Air leaves the removable dirt bin of a robot vacuum through a side window and enters a fixed duct; this piece seals the gap between them. Both windows are 23 mm long and 16 mm high with 2 mm corners, on one centre. Because both faces lean, the gap is 2.5 mm at a height 12 mm above that centre and 3.0 mm at 12 mm below it, and play in the bin's guide can add 0.1 mm. The duct offers a flat face at least 4 mm wide all round its window. The bin slides in and out along the 23 mm direction, rubbing past each time it is emptied or filled. Suction reaches 5 kPa, in dusty air. One per robot, 60,000 a year.

A gap that isn't parallel, and a bin that must still slide in by hand, call for something soft. I cut a ring from foam sheet on a steel-rule die and fix it to the duct, so it stays in the robot when the bin comes out.

The foam is 4 mm thick. Where the gap is tightest, 2.5 mm, it is squeezed by 37%. Where it is widest, 3.1 mm with the bin's play, it still keeps 22%. A 3 mm sheet would lose contact there.

The opening matches the windows, 23 × 16 mm, so no edge stands in the air. The band is 4 mm wide, which the duct backs everywhere, and makes the ring 31 × 24 mm. Its outer corners are rounded to 3 mm, which gives the passing bin no sharp corner to lift.

CAD program (build123d, mm):

```python
"""Duct seal."""

from build123d import *

OUTLET = (105, 128, 21, 37)
DUCT_SEAL_W, DUCT_SEAL_T = 4, 4  # foam between the duct and the bin


def rects(w, h, *points, r=0):
    """Rectangles at (x, y) or (x, y, angle)."""
    with BuildSketch() as sketch:
        with Locations(*(Location(p[:2], p[2] if len(p) > 2 else 0) for p in points or [(0, 0)])):
            RectangleRounded(w, h, r) if r else Rectangle(w, h)
    return sketch.sketch


def flat_piece(outline, thickness):
    with BuildPart() as piece:
        extrude(outline, thickness, dir=(0, 0, 1))
    return piece.part


w, h = OUTLET[1] - OUTLET[0], OUTLET[3] - OUTLET[2]

result = flat_piece(rects(w + 2 * DUCT_SEAL_W, h + 2 * DUCT_SEAL_W, r=3) - rects(w, h, r=2), DUCT_SEAL_T)
```
